Two servomotors, their gears and their leads lie in an open trough on the side of a robot's forearm, and this cover closes it. The trough's rim lies in one plane, 271 mm long and up to 127 wide. At the rear the plane is 68 mm from the forearm's axis, and it slopes outward toward the front by 9.5°. The rim has six M4 threads, square to the forearm's axis and not to the slope. Measured along that axis, as the 271 mm are, they lie 8, 126 and 254 mm from the rim's rear end, and 45, 62 and 38 mm to either side of its middle; round the middle pair it swells into ears, 134 mm over both. What lies inside reaches 110 mm from the axis. The cover is seen by every visitor, in the robot's yellow, gets knocked by trainees, keeps out dust and splashes, and comes off for service with a hex key. It bears no other load. 300 a year.

A visible, rounded shell that gets knocked suits ABS, coloured right through so that scratches stay yellow. A vacuum-formed shell would need screw lands bonded in, so at 300 a year I accept a mould but keep it plain: it parts on the sloping rim, and everything pulls straight out with 1° of draft.

The wall is 3 mm, with 1.5 mm radii in the inside corners. The slope of the rim makes the shell deep at the rear, some 54 mm over the motors, and only about 7 mm at the front. At the rear its top stands 126 mm from the axis, which leaves 13 mm over the leads.

Six M4 screws pull it on to a bead of liquid gasket. Their heads lie in hollows of the flanks, which are open along the pull, so the mould needs no slides. The middle two sit on the rim's ears, though, and their heads stand some 3.5 mm out of the flanks.

The part in CadQuery (millimetres):

```python
"""Forearm cover, drawn in its place on the forearm: x runs forward along the forearm's axis, the rim's rear end is at x = 274, and the cover's top faces -y."""

import math
import cadquery as cq

STOCK = 3  # left on castings wherever they are machined
CLEARANCE = {3: 3.4, 4: 4.5, 5: 5.5, 6: 6.6, 8: 9, 10: 11, 12: 13.5}
SCREW_HEAD = {3: (5.5, 2.5), 4: (7, 3), 5: (8.5, 4), 6: (10, 5), 8: (13, 6), 10: (16, 8), 12: (18, 10)}  # ISO 4762: across, key
DRAFT = 1  # of moulded walls


def flipped(points):
    """The same points, seen from the other side of their plane."""
    return [(p[0], -p[1], *p[2:]) for p in points]


def creases(part, least=15):
    """The edges at which two faces meet at more than that angle."""
    found = []
    for edge in part.Edges():
        middle = edge.positionAt(0.5)
        normals = [side.normalAt(middle) for side in edge.ancestors(part, "Face").Faces()]
        if math.degrees(normals[0].getAngle(normals[-1])) > least:
            found.append(edge)
    return found


def section(x, corners):
    """A closed line through corners (y, z, blend); each blend starts that far before its corner."""
    points = [cq.Vector(x, y, z) for y, z, _ in corners]
    blends = []
    for k, b in enumerate(points):
        p, q = (
            b + (n - b).normalized() * min(corners[k][2], 0.48 * (n - b).Length)
            for n in (points[k - 1], points[(k + 1) % len(points)])
        )
        blends.append([p, p + (b - p) * 0.57, q + (b - q) * 0.57, q])
    edges = []
    for k, blend in enumerate(blends):
        edges += [cq.Edge.makeLine(blends[k - 1][3], blend[0]), cq.Edge.makeBezier(blend)]
    return cq.Wire.assembleEdges(edges)


def inset(corners, wall):
    """The corners of the room inside a wall."""
    points = [cq.Vector(u, v, 0) for u, v, _ in corners]
    way = math.copysign(1, sum(a.cross(b).z for a, b in zip(points, points[1:] + points[:1])))
    moved = []
    for k, b in enumerate(points):
        m, n = (
            cq.Vector(0, 0, way).cross(side.normalized())
            for side in (b - points[k - 1], points[(k + 1) % len(points)] - b)
        )
        p = b + (m + n) * (wall / (1 + m.dot(n)))
        moved.append((p.x, p.y, max(corners[k][2] - wall / 2, 4)))
    return moved


FOREARM_FRONT = 561
COVER_WALL = 3
FOREARM_ROWS = [
    (274, 49, -102, 58, -86, 30),
    (281, 51, -116, 63, -94, 30),
    (296, 51, -126, 63.5, -101, 29),
    (455, 51, -124, 63.5, -105, 29),
    (546, 51, -120, 49, -112, 39),
    (FOREARM_FRONT + STOCK, 51, -119, 47.5, -112, 40),
]
SEAM_REAR, SEAM_SLOPE, COVER_END = (274, -68), 9.5, 545


def seam_y(x):
    return SEAM_REAR[1] - (x - SEAM_REAR[0]) * math.tan(math.radians(SEAM_SLOPE))


COVER_BOLTS = [(282, 45), (400, 62), (528, 38)]  # x, and z to either side
BOLT_SIZE, BOLT_GRIP = 4, 2.5
SCALLOP, SCALLOP_SPANS = (25, 7), [(-16, 7.5), (-7.5, 7.5), (-7.5, 7.5)]  # height and radius, and from where to where about each screw; the rear ones are open behind
COVER_BLEND, SCALLOP_BACKS = COVER_WALL / 2, (9.5, 9.5, 7.5)


def bolt_y(x, height=0):
    """The level so far above the tapped face of the screws at x."""
    return seam_y(x) - 1 - height


def forearm_corners(tube_side, cover_side, half, chamfer_y, crown):
    top = [(tube_side, half - 13, 44), (-30, half, 20), (chamfer_y, half - 1.5, 12), (cover_side, crown, 9)]
    return top + flipped(top)[::-1]


def flow(rows, wall=0):
    """A loft through rows (station, sizes ...), straight from row to row."""
    sections = []
    for x, *sizes in rows:
        corners = forearm_corners(*sizes)
        sections.append(section(x, inset(corners, wall) if wall else corners))
    return cq.Workplane(obj=cq.Solid.makeLoft(sections, True))


def beyond_seam(rear, front, over=0):
    """All that lies on the cover's side of the seam, and so far over it."""
    lean = 80 * math.tan(math.radians(DRAFT))
    return (
        cq.Workplane("XY", origin=(0, over, -100))
        .polyline([
            (rear, seam_y(rear)),
            (front, seam_y(front)),
            (front - lean, seam_y(front) - 80),
            (rear + lean, seam_y(rear) - 80),
        ])
        .close()
        .extrude(200)
    )


def forearm_skin():
    skin = flow(FOREARM_ROWS)
    x, z = COVER_BOLTS[1]
    for side in (z, -z):
        ear = (
            cq.Workplane("XY", origin=(x, bolt_y(x, BOLT_GRIP), side))
            .polyline([(0, 0), (4.9, 0), (5.3, 18), (0, 18)])
            .close()
            .revolve(360, (0, 0, 0), (0, 1, 0))
        )
        skin = skin.union(ear)
    return skin


def scallops(body, bolt, span, height, radius=SCALLOP[1], wall=0):
    """Cuts the hollows in the cover's flanks in which the heads of a pair of its screws lie."""
    (x, z), (rear, front) = bolt, span
    room = SCREW_HEAD[BOLT_SIZE][0] / 2 + COVER_BLEND
    width, length, rise = front - rear + 2 * wall, SCALLOP[0] + 2 * wall, 60
    spread = rise * math.tan(math.radians(DRAFT))
    floor = cq.Sketch().rect(width, length).vertices().fillet(radius)
    mouth = cq.Sketch().rect(width + 2 * spread, length + 2 * spread).vertices().fillet(radius + spread)
    for side in (1, -1):
        middle = (x + (rear + front) / 2, bolt_y(x, height), side * (z + SCALLOP[0] / 2 - room))
        scallop = (
            cq.Workplane("XZ", origin=middle)
            .placeSketch(floor, mouth.moved(cq.Location(cq.Vector(0, 0, rise))))
            .loft(ruled=True)
            .faces(">Y")
            .edges()
            .fillet(COVER_BLEND)
        )
        body = body.cut(scallop)
    return body


def cover_hollow():
    rear, front = SEAM_REAR[0] + COVER_WALL + 0.5, COVER_END - COVER_WALL - 0.3
    rows = [(x + COVER_WALL * (x < 300), *sizes) for x, *sizes in FOREARM_ROWS[:-1]]
    hollow = flow(rows, wall=COVER_WALL).intersect(beyond_seam(rear, front, over=2))
    for bolt, span, radius in zip(COVER_BOLTS, SCALLOP_SPANS, SCALLOP_BACKS):
        hollow = scallops(hollow, bolt, span, -9, radius, COVER_WALL - 0.5)
    edges = [
        edge for edge in creases(hollow.val())
        if edge.positionAt(0.5).y < seam_y(edge.positionAt(0.5).x) + 1.9
    ]
    return hollow.newObject(edges).fillet(COVER_BLEND)


cover = (
    forearm_skin()
    .intersect(beyond_seam(SEAM_REAR[0] + 0.2, COVER_END - 0.3))
    .cut(cover_hollow())
)
for bolt, span in zip(COVER_BOLTS, SCALLOP_SPANS):
    cover = scallops(cover, bolt, span, BOLT_GRIP)
    x, z = bolt
    holes = (
        cq.Workplane("XZ", origin=(x, bolt_y(x, BOLT_GRIP), 0))
        .pushPoints([(0, z), (0, -z)])
        .circle(CLEARANCE[BOLT_SIZE] / 2)
        .extrude(-(BOLT_GRIP + 2.5))
    )
    cover = cover.cut(holes)

result = cover
```
